At the bending wrist of a surgical instrument, the cables that work the jaws have to cross the hinge without jumping off. Each 0.45 mm cable gets a small free-turning wheel on the hinge pin, which is 2.02 mm across, hardened and chromed. Two wheels sit side by side in a gap of 2.87 mm on each side of the link. Another pin crosses 5 mm above, leaving 3.99 mm of radius. The wrist bends up to 70° each way, and a cable pulls up to 71 N. The place gets wet with saline and is lubricated with medical grease; copper alloys are not allowed. With four wheels in an instrument, we need sixteen a year.

A cable that only touches the wheel on one side could lift off when the wrist bends the other way. So I give it one whole turn, which keeps it on the wheel at every angle. With the wrist straight it also leaves almost in the line it came in, and its pull on the pin nearly cancels. At 70° the pin sees 2 × 71 × sin 35° = 81 N, or 29 MPa on the bore.

A whole turn puts two strands side by side, 0.95 mm wide at a pitch of 0.5 mm, so the groove is 1 mm wide. It is 0.5 mm deep, just more than the cable. The root is 4.5 mm, ten cable diameters, and the rim 5.5 mm, well clear of the pin above.

The cables of the outer wheels come in about 5° aslant, and with 0.025 mm of room beside each strand they bear on the rim, where sharp corners would fray them. So I give both edges of the groove a polished radius of 0.1 mm, half the thickness of the 0.2 mm flanges. Below it the walls stay straight for 0.4 mm, well past the middle of the cable, and still hold it in.

At 1.4 mm wide, two wheels leave 0.07 mm of play in their gap. The bore is 2.04 mm for a free fit. I turn them from 316 bar, which stands up to saline.

CAD program (CadQuery, mm):

```python
"""Wrist idler. Its groove takes one whole turn of a jaw's cable, which so cannot leave it, and which hardly loads the pin while the wrist is straight."""

import cadquery as cq

PIN_D, PIN_FIT = 2.02, 0.02  # a pin's hole is this much under where it is pressed in, and over where it runs; for the smallest reamer
IDLER_D = 5.5
IDLER_W = 1.4
IDLER_GROOVE = (4.5, 1)
IDLER_EDGE_R = 0.1  # on both edges of the groove, polished: the outer wheels' cables come in aslant and bear there

d = IDLER_D
width = IDLER_W
bore = PIN_D + PIN_FIT
groove = IDLER_GROOVE

result = (
    cq.Workplane("XZ")
    .moveTo(bore / 2, 0)
    .lineTo(d / 2, 0)
    .lineTo(d / 2, (width - groove[1]) / 2 - IDLER_EDGE_R)
    .tangentArcPoint((-IDLER_EDGE_R, IDLER_EDGE_R))
    .lineTo(groove[0] / 2, (width - groove[1]) / 2)
    .lineTo(groove[0] / 2, (width + groove[1]) / 2)
    .lineTo(d / 2 - IDLER_EDGE_R, (width + groove[1]) / 2)
    .tangentArcPoint((IDLER_EDGE_R, IDLER_EDGE_R))
    .lineTo(d / 2, width)
    .lineTo(bore / 2, width)
    .close()
    .revolve(360, (0, 0, 0), (0, 1, 0))
)
```
